- Holds a grill's charcoal drawer shut, and draws its front panel tight onto the end wall. The user swings it up to free the drawer.
- Datum: its pivot on the panel; x right, y up, seen from outside.
- Pivot: a shoulder screw, 7.9 mm in diameter, with a spring washer under its head.
- Panel: its outer face is 1.5 mm off the wall; its top edge is at y = 29.
- Catch on the wall: a lip from x = 35 to 85, y = 52 to 71. At y = 55 its inner face is 4.6 mm off the wall, and it leans outward by 8° going up.
- A handle plate's top right corner is at x = -40, y = 13, rounded by 4 mm. A chimney flange begins at y = 142.
- A silicone grip needs a tongue 16 mm wide and 10 mm long, notched at its edges, pointing away from the wall.
- Pull on the shut drawer: 150 N. 20,000 a year.

The lever must reach up from the panel and then across behind the lip, so it is an L. Between panel and lip there is room for 3 mm at y = 55, which sets the sheet.

- **Arm across:** its lower edge is at y = 55. As it drops, the leaning lip presses that edge toward the wall, and the panel with it. It reaches x = 88, the lip's full width.
- **Upright, 30 mm wide:** the 150 N acts 26 mm above the panel's edge and 60 mm to the side. Bending gives 84 MPa and twist about 104 MPa, together some 200 MPa. Soft drawing steel may yield at about that, so I use S235.
- **Opening:** after 53° the upright meets the handle plate's corner, which stops it. The arm is then well clear of the catch.
- **Top edge:** folded outward as a 9.5 mm lip, from which the notched tongue for the grip rises.

The pivot hole is 8.4 mm, for free turning after paint. One thickness and one bend suit a progressive die; tumbling takes off the burrs before painting.

The part in CadQuery (millimetres):

```python
"""Lock. It turns about z; its arm lies behind the catch."""

import cadquery as cq

G11 = 3.04
LOCK_T = G11
PIVOT_HOLE = 8.4
TAB_W = 16
TAB_IN = 10
TAB_BARB = 1
LOCK_PIVOT, LOCK_W, LOCK_TAIL, LOCK_TOP, LOCK_REACH, LOCK_LIP, LOCK_TAB = (-55, -48), 30, 13, 82, 88, 9.5, 62
LOCK_REST = 7  # height of the arm's lower edge when wedged; it and LOCK_PIVOT count from the centre of the end wall, so the edge is 55 above the pivot
LOCK_GRIP = (LOCK_TAB, LOCK_TOP, LOCK_LIP)


def barbs(grip, width):
    """A saw-tooth notch in each edge of the tab that a grip is pushed onto."""
    notches = cq.Workplane("XZ", origin=grip)
    for side in (1, -1):
        notches = notches.polyline([
            (side * width / 2, 3),
            (side * (width / 2 + 1), 3),
            (side * (width / 2 + 1), 7),
            (side * (width / 2 - TAB_BARB), 7),
        ]).close()
    return notches.extrude(0.6 * LOCK_T, both=True)


half, under, tip = LOCK_W / 2, LOCK_REST - LOCK_PIVOT[1], LOCK_LIP + TAB_IN

# The strip, bent at an inside radius of one thickness
inner, outer = LOCK_TOP - LOCK_T / 2, LOCK_TOP + LOCK_T / 2
strip = (
    cq.Workplane("YZ")
    .moveTo(-LOCK_TAIL, 0)
    .lineTo(outer - 2 * LOCK_T, 0)
    .tangentArcPoint((outer, 2 * LOCK_T), relative=False)
    .lineTo(outer, tip)
    .lineTo(inner, tip)
    .lineTo(inner, 2 * LOCK_T)
    .tangentArcPoint((inner - LOCK_T, LOCK_T), relative=False)
    .lineTo(-LOCK_TAIL, LOCK_T)
    .close()
    .extrude(LOCK_REACH, both=True)
)

# The outline from outside, as the brief's x and y lie
plan = (
    cq.Workplane("XY")
    .polyline([
        (-half, -LOCK_TAIL),
        (half, -LOCK_TAIL),
        (half, under),
        (LOCK_REACH, under),
        (LOCK_REACH, LOCK_TOP + LOCK_T),
        (-half, LOCK_TOP + LOCK_T),
    ])
    .close()
    .extrude(tip)
    .edges("|Z and <Y").fillet(3)
    .edges(cq.selectors.NearestToPointSelector((half, under, tip / 2))).fillet(5)
    .edges(cq.selectors.NearestToPointSelector((LOCK_REACH, under, tip / 2))).fillet(3)
)

# The outline from above, with the lip and the tab
left, right = LOCK_TAB - TAB_W / 2, LOCK_TAB + TAB_W / 2
front = (
    cq.Workplane("XZ")
    .polyline([
        (-half, 0),
        (LOCK_REACH, 0),
        (LOCK_REACH, LOCK_LIP),
        (right, LOCK_LIP),
        (right, tip),
        (left, tip),
        (left, LOCK_LIP),
        (-half, LOCK_LIP),
    ])
    .close()
    .extrude(2 * LOCK_TOP, both=True)
    .edges("|Y and >Z").fillet(2)
    .edges(cq.selectors.NearestToPointSelector((LOCK_REACH, 0, LOCK_LIP))).fillet(2)
    .edges(cq.selectors.NearestToPointSelector((-half, 0, LOCK_LIP))).fillet(2)
)

pivot = cq.Workplane("XY").circle(PIVOT_HOLE / 2).extrude(tip, both=True)

result = strip.intersect(plan).intersect(front).cut(pivot).cut(barbs(LOCK_GRIP, TAB_W))
```
